Two steel rings turn slowly against each other with a 1 mm gap between them, and this part keeps grinding dust out of the gap at the top and grease in. Heights count from the inner ring's flat top face, which ends at radius 124 mm. The outer ring's wall rises beside it at radius 125.5 mm, with a groove 3 mm wide and 5 mm deep centred at 4.5 mm. A flange may hang over at 10 mm, and bolt washers on the inner ring reach out to radius 113 mm. Old grease has to escape here when fresh grease is pumped in. The part must go in and come out by hand with the rings assembled, and stand lithium grease at -20 to 60 C; 1,000 a year.

NBR stands the grease and the temperatures. Pressing the seal in a shut mould makes an endless ring, with no joint to leak or lift.

The foot holds by squeeze alone, so it can be pulled out and replaced. Two barbs, 3.9 mm wide, are pressed into the 3 mm groove. They slope toward its floor, so they go in more easily than they come out. The foot is 5.2 mm long in a 5 mm groove, so its round nose bears on the floor.

From there the lip curves inward and down to radius 116 mm, which leaves over 2 mm to the washers even when it is pressed down. Its edge is moulded 0.6 mm below the face, and that bend is what presses it down. Because it points away from the gap, grease from inside lifts it and escapes, while dust from outside meets a closed lip. The whole section stays well below the overhanging flange.

CAD program (FreeCAD, mm):

```python
"""Upper seal."""

import math

import FreeCAD as App
import Part
from FreeCAD import Vector

PITCH_R, GAP = 125, 1                    # ball circle and gap between the rings
OUTER_R = PITCH_R + GAP / 2
GROOVE_AT = 4.5
GROOVE_W = 3
FOOT_W, FOOT_L = 1.6, 5.2                # the foot's round nose bears on the groove's floor
BARBS, BARB_W, BARB_LAND, BARB_L = (0.6, 2.8), 3.9, 0.3, 1.3     # both lie inside the groove, squeezed between its walls
LIP_R, LIP_PRESS = 14, 0.6
UPPER_REACH = 9.5                        # the inner ring's bolts take washers ISO 7092, 24 across, which clear this lip


def lip_arc(root, tip):
    """Arc of LIP_R from the groove's mouth to the lip's tip, bulging upward."""
    chord = tip - root
    sagitta = LIP_R - math.sqrt(LIP_R**2 - (chord.Length / 2)**2)
    up = Vector(chord.z, 0, -chord.x).normalize()
    return Part.Arc(root, (root + tip) * 0.5 + up * sagitta, tip).toShape()


def seal_section(reach):
    """Lies in the XZ plane: the lip points inward and down, and rubs on the face at z = 0."""
    foot = [(0, GROOVE_W)]               # depths in the groove, and widths there
    for at in BARBS:
        foot += [(at, foot[-1][1]), (at, BARB_W), (at + BARB_LAND, BARB_W), (at + BARB_L, FOOT_W)]
    foot += [(FOOT_L - FOOT_W / 2, FOOT_W)]
    top, under = ([Vector(OUTER_R + depth, 0, GROOVE_AT + side * w / 2) for depth, w in foot] for side in (1, -1))
    heel = Vector(OUTER_R - reach, 0, LIP_PRESS)
    edge = Vector(OUTER_R - reach + 1, 0, -LIP_PRESS)
    nose = Part.Arc(top[-1], Vector(OUTER_R + FOOT_L, 0, GROOVE_AT), under[-1]).toShape()

    edges = Part.makePolygon(top).Edges
    edges += [nose]
    edges += Part.makePolygon(under[::-1]).Edges
    edges += [lip_arc(under[0], edge), Part.makeLine(edge, heel), lip_arc(top[0], heel)]
    return Part.Face(Part.Wire(edges))


result = seal_section(UPPER_REACH).revolve(Vector(0, 0, 0), Vector(0, 0, 1), 360)
Part.show(result)
```
